Where a vacuum-formed ABS shell is screwed to the steel frame of an X-ray machine's arm, a gap of 4 mm remains between the shell's inner face and the plate. Something must fill it at each screw, or the 3 mm shell would dish when tightened. The M4 screw has a button head 7.6 mm across, passes a 5.5 mm hole in the shell and pulls with up to 1 kN; behind it lies either a plain hole of 5.5 mm or the flush head of a rivet nut, 6.9 mm across. The filler has to stay on the shell when that comes off for service. Nine go into each machine, 1,800 a year.

At 1,800 a year a plain ring, turned from rod and parted off, needs no tool and comes off a bar lathe in seconds. A boss formed into the shell would be hollow and thin just where the screw presses.

I make it of ABS like the shell, so that one adhesive suits both faces and both grow alike with heat. It is bonded to the shell and so can't get lost during service.

The length is the gap, 4 mm. The bore is 5.5 mm, the same as the hole in the shell, so a pin through both centres the ring for bonding. With 20 mm outside, the ring has 290 mm² of face: 1 kN spread over all of it makes 3.4 MPa. That width also reaches well past the rivet nut's head onto the steel plate.

The screw's bare head doesn't spread its pull like that. Round the 5.5 mm hole it bears on only 22 mm² of the shell, which makes 46 MPa, and ABS yields at about 40. I therefore ask the arm's designer for a steel washer under each of the nine heads, 12 mm across and 1 mm thick: the shell then carries 11 MPa, under a third of its yield, and the ring behind it between 4 and 5, low enough for ABS to hold for years. The screws can keep their lengths: those in rivet nuts still engage 3.5 mm of thread, more than a plain M4 nut has, and the others 9 mm.

The model, in FreeCAD:

```python
"""Shell pad."""

import FreeCAD as App
import Part
from FreeCAD import Vector

WALL = 3
ARM_Z = (120, 250)
FRAME_Z = (127, 239)


def ring(bore, outside, z):
    base, height = Vector(0, 0, z[0]), z[1] - z[0]
    return Part.makeCylinder(outside / 2, height, base).cut(Part.makeCylinder(bore / 2, height, base))


pad = ring(5.5, 20, (0, FRAME_Z[0] - ARM_Z[0] - WALL))

result = pad
Part.show(result)
```
